We need a carrier that holds an insulating terminal block off the back of a steel meter box and earths the neutral bar. Volume is 20,000 a year.

Datum: the meter's centre, on the back's inner face.

- Back: M5 threads at ±68.5 to the sides, in collars 6.2 across and 1.4 high; locating pegs 24 above them, 5.4 across and 1.2 high.
- Block: its rear lining rests 22.8 out. Four M5 screws come from the front at 68 up and 76 down, ±24.3 to the sides.
- Neutral bar: its foot rests on the same plane with two M5 screws at 45 to one side, 13 up and down. Its body hangs beside you from 61 outwards, down to 12.8 from the back.

Seven meter blades together push with 525 N towards the back. Wires must pass behind the block. The path to the back must carry fault current, so the contact faces stay bare metal.

A hat section leaves the wireway open along its length. I stamp it from 2 mm galvanised DX51D, unpainted, 162 long. The top is 118 wide, which stays 2 mm clear of the neutral bar; the feet spread to 155 for the two fixing screws. Behind the top 20.8 mm stays free between the screws.

Spread over the 116 mm span, 525 N gives 525 x 116 / 8 = 7,600 N·mm, or about 70 MPa in a 162 x 2 section.

The six threads are drawn collars pointing backwards, 3.4 mm long in all, so the front stays flat for the lining. In the feet, 7 mm holes pass over the back's collars. These are 1.4 high and the sheet 2, so the screws clamp sheet to sheet, as the earth path needs. Two 6 mm holes drop over the pegs and hold the bridge in place while it is screwed down.

The model, in CadQuery:

```python
"""Bridge.

Origin: the meter's centre, on the rear face of the top, 20.8 in front of the back's inner face.
x points up, y to the neutral bar's side, z to the front.
"""

import cadquery as cq

BOTH = (1, -1)
M5 = 5
T = 1.2
METER_UP, PEG_UP, FIX_SIDE = 199, 223, 68.5  # the meter sits level with the bridge's screws
COLLAR_H, COLLAR_CLEAR, PEG_HOLE = 1.4, 7, 6
BLADES = 73  # ANSI C12.7 form 16S: upright blades 19 x 2.4
PITCH = BLADES / 3
LINE, LOAD = BOTH
LUG_AT = {LINE: 39, LOAD: 47}  # from the meter's upper and lower blades on to the block's cable lugs; the difference sets the block's middle 4 low
BAR_SIDE = 74
BAR_SCREWS = [(s * 13, -29) for s in BOTH]
BRIDGE_TOP = 24  # from the back's outer face, so 22.8 from the inner one; low enough for the meter to clear the block's cable screws by 4
PLATE_T = 2
BRIDGE_L = 162
BRIDGE_W = 155
HAT_W = 118
BLOCK_MID = (LUG_AT[LINE] - LUG_AT[LOAD]) / 2
WELLS = [(BLOCK_MID + r * 72, s * PITCH) for r in BOTH for s in BOTH]
BRIDGE_COLLARS = WELLS + [(up, BAR_SIDE + across) for up, across in BAR_SCREWS]


def symmetric(half):
    return [(-y, z) for y, z in reversed(half)] + half


BRIDGE_FOOT = T + 1.5 * PLATE_T - BRIDGE_TOP
FOOT_TOP, FOOT_UNDER = BRIDGE_FOOT + PLATE_T / 2, BRIDGE_FOOT - PLATE_T / 2
UPPER = symmetric([(HAT_W / 2, PLATE_T), (HAT_W / 2, FOOT_TOP), (BRIDGE_W / 2, FOOT_TOP)])
UNDER = symmetric([(HAT_W / 2 - PLATE_T, 0), (HAT_W / 2 - PLATE_T, FOOT_UNDER), (BRIDGE_W / 2, FOOT_UNDER)])


def at_bend(edge):
    return abs(edge.Center().y) < HAT_W / 2 + 1


bridge = (
    cq.Workplane("YZ", origin=(BLOCK_MID, 0, 0))
    .polyline(UPPER + UNDER[::-1])
    .close()
    .extrude(BRIDGE_L / 2, both=True)
)

# bends: inner radius PLATE_T, outer radius 2 * PLATE_T
bridge = bridge.edges("|X").edges("not (<Z or >Z)").filter(at_bend).fillet(PLATE_T)
bridge = bridge.edges("|X").edges("<Z or >Z").filter(at_bend).fillet(2 * PLATE_T)

# holes in the feet
bridge = (
    bridge.copyWorkplane(cq.Workplane("XY"))
    .pushPoints([(0, s * FIX_SIDE) for s in BOTH])
    .hole(COLLAR_CLEAR)
)
bridge = (
    bridge.copyWorkplane(cq.Workplane("XY"))
    .pushPoints([(PEG_UP - METER_UP, s * FIX_SIDE) for s in BOTH])
    .hole(PEG_HOLE)
)

# collars under the top
top = cq.Workplane("XY", origin=(0, 0, PLATE_T))
bridge = (
    bridge.copyWorkplane(top)
    .pushPoints(BRIDGE_COLLARS)
    .circle((M5 + PLATE_T) / 2)
    .extrude(-(PLATE_T + COLLAR_H))
)
bridge = bridge.copyWorkplane(top).pushPoints(BRIDGE_COLLARS).hole(M5)

result = bridge
```
